One shaft in the robot's wrist has a mitre gear on its inner end and a belt pulley outside. It should go in as a finished unit, gear first, through one bore. Design the housing that holds its bearings.

Measure from the gears' apex outward.
- Gear: 94.2 mm across, its back at 53.
- Bearings 6004 (20 x 42 x 12) at 54 to 66 and 106 to 118.
- Lip seal 20 x 36 x 7, just behind the inner bearing; oil stays on the gear's side.
- Wrist body: 98 mm bore up to 104, then a 127 mm recess up to 121, with four M6 threads on a 112 mm circle, 15 mm deep.
- The pulley's guide disc, 71 mm across, turns from 123 outward. The belt can run from 124.5.

At peak the gear pushes with 670 N and the belt with 800 N plus its tension. Weight counts, as this rides at the end of the arm. 1,500 a year.

The gear needs a 98 mm bore but the bearings are only 42 mm across, so this housing is mostly solid ring. In steel it would weigh about 3.7 kg. In aluminium 6061-T6 it weighs 1.3 kg, and the loads are small for such a section. It is turned, then drilled.

The body is 97.96 mm across, with a chamfered nose to start it in the bore. A 126 mm flange, 14 mm thick, seats at 104 and ends at 118, so it stays 5 mm clear of the guide disc. Four M6 heads sink into 7 mm counterbores. The disc doesn't reach them, but proud heads would end at 124, only 0.5 mm short of the belt's edge.

Between the two bearing seats the bore narrows to 36 mm. That holds the seal, and its ends make a shoulder for each bearing, so the shaft is located both ways. A sharp edge at 66 would shave the seal as it is pressed in, so the bore opens there with a lead-in 1 mm long at 30 degrees to the axis. That still leaves the bearing a 2.4 mm shoulder.

An O-ring groove at 94 keeps oil from creeping out round the body.

The model, in FreeCAD:

```python
"""Large cartridge."""

import math
import FreeCAD as App
import Part
from FreeCAD import Vector


def polar(radius, angle):
    return radius * math.cos(math.radians(angle)), radius * math.sin(math.radians(angle))


def ring(diameter, count, start=0):
    return [polar(diameter / 2, start + 360 * k / count) for k in range(count)]


def land(radius, start, end):
    """A straight stretch of a turned profile."""
    return [(radius, start), (radius, end)]


CLEAR = {3: 3.4, 4: 4.5, 5: 5.5, 6: 6.6, 8: 9, 10: 11, 12: 13.5, 16: 17.5, 20: 22}
PLAY = 0.04  # off the body's diameter, so that it slides into its bore
LEAD = 0.8  # lead-in chamfer
B6004_OUTSIDE, B6004_WIDTH = 42, 12
CORD_DEPTH = 2.4
CORD_SLOT = 4


def cord_groove(radius, at):
    return [(radius, at - CORD_SLOT / 2), (radius - CORD_DEPTH, at - CORD_SLOT / 2),
            (radius - CORD_DEPTH, at + CORD_SLOT / 2), (radius, at + CORD_SLOT / 2)]


def nest(outside):
    """The radius of an H7 seat, into which an outer ring slides."""
    return outside / 2


OUTER_BEARING_END = 118
CARTRIDGE_SEAL_OUTSIDE = 36
SEAL_LEAD = 1  # length of the lead-in over which the seal is pressed in, at 30 degrees to the axis
NOSE, BODY, FLANGE, SEAT, CIRCLE = 54, 98, 126, 104, 112
CARTRIDGE_SUNK, CARTRIDGE_CORD = 7, 10


def cartridge_profile():
    body, end, inner = (BODY - PLAY) / 2, OUTER_BEARING_END, nest(B6004_OUTSIDE)
    rim, seal = FLANGE / 2, CARTRIDGE_SEAL_OUTSIDE / 2
    return [
        (inner, NOSE + 0.5), (inner + 0.5, NOSE), (body - 3, NOSE), (body, NOSE + 5),
        *cord_groove(body, SEAT - CARTRIDGE_CORD),
        (body, SEAT), (rim, SEAT), (rim, end - LEAD), (rim - LEAD, end),
        (inner + 0.5, end), (inner, end - 0.5), (inner, end - B6004_WIDTH),
        *land(seal, end - B6004_WIDTH, NOSE + B6004_WIDTH + SEAL_LEAD),
        (seal + SEAL_LEAD * math.tan(math.radians(30)), NOSE + B6004_WIDTH),
        (inner, NOSE + B6004_WIDTH),
    ]


def cartridge_holes():
    holes = []
    for x, y in ring(CIRCLE, 4, 45):
        for d, bottom in ((CLEAR[6], SEAT - 1), (11, OUTER_BEARING_END - CARTRIDGE_SUNK)):
            holes.append(Part.makeCylinder(d / 2, OUTER_BEARING_END + 0.5 - bottom, Vector(x, y, bottom)))
    return holes


def turned(profile):
    """Revolves a profile of (radius, height) about the Z axis."""
    points = [Vector(radius, 0, height) for radius, height in profile]
    face = Part.Face(Part.makePolygon(points + points[:1]))
    return face.revolve(Vector(0, 0, 0), Vector(0, 0, 1), 360)


result = turned(cartridge_profile()).cut(cartridge_holes())
Part.show(result)
```
